In a toy's geared drive, this part takes the motion from a motor's worm and hands it on to the next gear. Lengths run forward from its rear face, on the axis of the shaft that it spins on.

- The shaft is steel, 3 mm across, and turns at another speed.
- Worm: module 0.5, one start, 20°, pitch diameter 5 mm. Its axis crosses 8.5 mm from the shaft's, at 1.5 mm. Reduction 24:1.
- The worm turns at up to 13,000 rpm and stalls at 0.0035 N m.
- Next gear: 29 teeth, module 0.5, profile shift -0.3, axis 10.45 mm away, teeth from 7.7 to 10.7 mm. Reduction 13:29.
- A wall stands at -0.2 mm and another hub at 11.2 mm.
- Silicone grease, indoor use, 200,000 a year.

Both gears are one acetal moulding, so no joint has to pass the torque between them. Acetal runs well on a greased steel shaft.

The 24-tooth wheel is 3 mm wide and centred on the worm. The worm's lead angle is only atan(0.5 / 5) = 5.7°, so straight teeth mesh with it, and they leave the mould in a plain pull. The price is a small contact spot.

The 13-tooth pinion runs on to 10.8 mm and has a shift of +0.3, which thickens its roots and suits the mate. Without losses it sees 0.0035 x 24 = 0.084 N m, or 26 N at its 3.25 mm pitch radius. A plain collar fills the tooth gaps from the wheel to 6.6 mm, stiffening the pinion's foot, and ends 1.1 mm short of the next gear.

The bore is 3.15 mm in the middle and widens to both ends, where the two core pins draw out.

The part in CadQuery (millimetres):

```python
"""Worm wheel."""

import math
import cadquery as cq

LEAST_DRAFT = 0.6
PLAY, FIT = 0.2, 0.15               # running clearance; the closer one for what carries a gear
SHAFT_D = 3
WORM_TEETH = 24
FIRST_PAIR = (13, 29)
MODULE = 0.5
SHIFT = 0.3
WORM_WHEEL_W = 3
WORM_WHEEL_L = 10.8


def slope(degrees):
    return math.tan(math.radians(degrees))


def post(d, z0, z1, draft):
    """A boss or cored hole along z: d across at z0, widening toward z1."""
    length = abs(z1 - z0)
    return cq.Solid.makeCone(d / 2, d / 2 + length * slope(draft), length, cq.Vector(0, 0, z0), cq.Vector(0, 0, z1 - z0))


def polar(r, degrees):
    return r * math.cos(math.radians(degrees)), r * math.sin(math.radians(degrees))


def teeth(count, module, shift=0.0, thin=0.06):
    """The outline of an involute gear, with a tooth on +x. thin: its share of the backlash."""
    addendum, dedendum = 0.85 if shift > 0 else 1, 1.3
    pitch, pressure = count * module / 2, math.radians(20)
    base, root, tip = pitch * math.cos(pressure), pitch + (shift - dedendum) * module, pitch + (shift + addendum) * module

    def involute(angle):
        return math.tan(angle) - angle

    def half(r):
        thickness = module * (math.pi / 2 + 2 * shift * math.tan(pressure)) - thin
        return math.degrees(thickness / (2 * pitch) + involute(pressure) - involute(math.acos(min(base / r, 1))))

    middle, sole = (base + tip) / 2, half(base)
    outline = cq.Workplane("XY").moveTo(*polar(base, -sole))
    for k in range(count):
        a, following = 360 * k / count, 360 * (k + 1) / count
        outline = (
            outline
            .threePointArc(polar(middle, a - half(middle)), polar(tip, a - half(tip)))
            .lineTo(*polar(tip, a + half(tip)))
            .threePointArc(polar(middle, a + half(middle)), polar(base, a + sole))
            .lineTo(*polar(root, a + sole))
            .lineTo(*polar(root, following - sole))
            .lineTo(*polar(base, following - sole))
        )
    return outline.close()


def lead_in(d, z, way, size=0.3):
    """The chamfer at the mouth of a bore at z; the bore runs from there toward way."""
    return cq.Solid.makeCone(d / 2 + size, d / 2 - size, 2 * size, cq.Vector(0, 0, z), cq.Vector(0, 0, way))


def running_bore(d, length):
    """A gear's bore, cored from both ends: d across in its middle."""
    return [post(d, length / 2, z, LEAST_DRAFT) for z in (0, length)]


def make_worm_wheel():
    gear = (
        teeth(WORM_TEETH, MODULE).extrude(WORM_WHEEL_W)
        .union(teeth(FIRST_PAIR[0], MODULE, SHIFT).extrude(WORM_WHEEL_L))
        .union(cq.Workplane(obj=post(2 * (FIRST_PAIR[0] / 2 + 1.3) * MODULE, WORM_WHEEL_L - 4.2, WORM_WHEEL_W, 3)))
    )
    for tool in (*running_bore(SHAFT_D + FIT, WORM_WHEEL_L), lead_in(SHAFT_D + PLAY, 0, 1)):
        gear = gear.cut(cq.Workplane(obj=tool))
    return gear


result = make_worm_wheel()
```
